A child's knee pushes forward on a support that must slide sideways on a horizontal arm and be clamped by an M8 knob. Measured from the machine's middle plane, the arm is welded to an upright 34.9 mm tube at 242 mm and then powder-coated, and the support, 116 mm wide with a 35.5 mm bore, has its centre anywhere from 116 to 156 mm. A 5.5 mm dog point enters from below, 50 mm outward of the support's centre, to keep it from tipping and to end its outward travel; the inner end takes a plastic plug held by a 3 mm cross pin, the push is 200 N and can reach 500 N if the drive stalls, and 120 go into a year's machines.

A round tube of 34.9 × 2 mm fits the support's bore with 0.6 mm of play before coating and welds to the upright. I take S355. A stalled drive bends it with 500 × 0.126 = 63 N m, and 1611 mm³ gives 39 MPa; the 2 mm wall also stands up to the knob's stud.

The tube runs from 58 to 267 mm. At 58 mm its inner end coincides with the support's edge in the innermost position, so a plug there can act as the stop.

The dog point runs in a slot 5.7 mm wide, cut through the underside. The knee pushes forward, so the underside is the neutral side and the slot costs little strength. Its outer end stops the support at 156 mm; inward it has 1.1 mm to spare, which leaves that stop to the plug. The slot must be masked for coating: 0.1 mm of powder on each flank would take up the dog point's 0.2 mm of play.

Sawing, one slot and a cross hole finish it.

The part in FreeCAD (millimetres):

```python
"""Knee arm."""

import FreeCAD as App
import Part
from FreeCAD import Vector

INCH = 25.4
SLIDE_D = 1.375 * INCH  # the arm's tube, and the upright's
SLIDE_WALL = 2
PLUG_PIN_D, PLUG_PIN_AT = 3, 10  # spring pins through tube and plug
DOG_D = 5.5
DOG_SLOT = DOG_D + 0.2
KNEE_ARM = (58, 267)
KNEE_X = 120
KNEE_SPACING, HOUSING_DOG = (-36, 4), 50  # the support's travel, inward from KNEE_X; its dog point, outward of its centre
X = Vector(1, 0, 0)


def straight(d, z0, z1):
    outside = Part.makeCylinder(d / 2, z1 - z0, Vector(0, 0, z0))
    bore = Part.makeCylinder(d / 2 - SLIDE_WALL, z1 - z0, Vector(0, 0, z0))
    return outside.cut(bore)


def slot(x, ends, width, depth):
    """Sunk from the plane, between two centres along z."""
    r = width / 2
    z0, z1 = ends
    floor = x + depth
    a, b = Vector(floor, -r, z0), Vector(floor, -r, z1)
    c, d = Vector(floor, r, z1), Vector(floor, r, z0)
    outline = Part.Wire([
        Part.LineSegment(a, b).toShape(),
        Part.Arc(b, Vector(floor, 0, z1 + r), c).toShape(),
        Part.LineSegment(c, d).toShape(),
        Part.Arc(d, Vector(floor, 0, z0 - r), a).toShape(),
    ])
    return Part.Face(outline).extrude(X * (-2 * depth))  # runs out past the tube


def pin_hole(z, tube):
    """Right across a tube on the z axis, or across its plug."""
    return Part.makeCylinder(PLUG_PIN_D / 2, 2 * tube, Vector(-tube, 0, z), X)


KNEE_ARM_HOLES = [pin_hole(KNEE_ARM[0] + PLUG_PIN_AT, SLIDE_D)]
SLOT_DEPTH = 4  # through the wall of a knee arm
ARM_SLOT = (KNEE_X + HOUSING_DOG - KNEE_SPACING[1] - 1, KNEE_X + HOUSING_DOG - KNEE_SPACING[0] - (DOG_SLOT - DOG_D) / 2)


def make_knee_arm():
    """The slot in its underside keeps the knee support from tipping. z runs outward from the machine's middle plane, x up."""
    arm = straight(SLIDE_D, *KNEE_ARM)
    arm = arm.cut(slot(-SLIDE_D / 2, ARM_SLOT, DOG_SLOT, SLOT_DEPTH))
    for hole in KNEE_ARM_HOLES:
        arm = arm.cut(hole)
    return arm


result = make_knee_arm()
Part.show(result)
```
